A tilting cradle carries the tray of a 500 kg jack. Two side plates form its beam, and a screw lifts them near the front through a 20 mm trunnion. Design the side plate.

Datum: the trunnion's axis. Heights are with the cradle level.

- Rear cross plate: its front face is 124 mm behind the datum.
- Front cross plate: 10 mm thick, from 13 to 23 mm in front, between the two cheeks, whose inner faces are 26 mm apart.
- A cross bar, 25 wide and 12 high, passes through 94 mm behind the datum, from 14 to 26 mm up.
- Downward tilt must end on a level fixed face, when the datum has come down to 18 mm above it.
- The tray rolls 14 degrees about an axis 25 mm up, midway between the cheeks. Its underside is 17 mm above that axis.
- At 150% load the pair is bent by 126 Nm at the datum, and by 91 Nm 34 mm behind it.
- 6,000 a year.

Room above is the tight limit. With the top edge 36 mm up and a thickness of 8 mm, the outer top corner clears the rolled tray by 1.2 mm. The beam therefore gets its strength from thickness and from depth near the trunnion.

It is S355 plate, laser-cut, deburred, welded into the cradle and powder-coated with it. Most of its length is 23 mm deep, from 13 to 36 mm up. At 34 mm behind the trunnion each cheek takes 45 Nm on 705 mm³, or 65 MPa. From there the lower edge slopes down to a round eye.

The eye's radius is 18 mm, so its lowest point meets the fixed face exactly where the tilt must end. The hole is 20.3 mm, to take the trunnion after coating and welding.

A notch, 25.5 mm wide and open below, lets the cross bar come in from underneath. The bar is welded in, which closes the gap in the beam again.

CAD program (CadQuery, mm):

```python
"""Cradle cheek. About the trunnion's hole; the notch takes the screw bar."""

from math import acos, atan2, cos, hypot, sin
import cadquery as cq

PLAY = 0.3  # of a pin in a welded lug
LUG_W = 30
HEAVY_T = 8
HEAD_T = 10
TILT_U = -58
TILT_Z = 805
TRUNNION_U = 91
TRUNNION_D = 20
TRUNNION_EYE = 18
CRADLE_LOW = 818
CRADLE_TOP = 841
CRADLE_END_U = 104
SIDE_U = -3
BAR_Z = 819
BAR_T = 12
BAR_W = 25
HEAD_U = TILT_U + LUG_W / 2


def tangent(point, centre, r, side):
    """Where a line from a point touches a circle; side is 1 or -1."""
    dx, dy = point[0] - centre[0], point[1] - centre[1]
    angle = atan2(dy, dx) + side * acos(r / hypot(dx, dy))
    return centre[0] + r * cos(angle), centre[1] + r * sin(angle)


left, right = HEAD_U + HEAD_T - TRUNNION_U, CRADLE_END_U + HEAD_T - TRUNNION_U
low, top = CRADLE_LOW - TILT_Z, CRADLE_TOP - TILT_Z
knee = (-34, low)
cheek = (
    cq.Workplane("XY")
    .moveTo(left, top)
    .lineTo(left, low)
    .lineTo(*knee)
    .lineTo(*tangent(knee, (0, 0), TRUNNION_EYE, 1))
    .threePointArc((0, -TRUNNION_EYE), tangent((right, low), (0, 0), TRUNNION_EYE, -1))
    .lineTo(right, low)
    .lineTo(right, top)
    .close()
    .moveTo(0, 0)
    .circle((TRUNNION_D + PLAY) / 2)
    .extrude(HEAVY_T)
)
notch = (
    cq.Workplane("XY")
    .moveTo(SIDE_U - TRUNNION_U, BAR_Z - TILT_Z)
    .rect(BAR_W + 0.5, 2 * BAR_T)
    .extrude(HEAVY_T)
)

result = cheek.cut(notch)
```
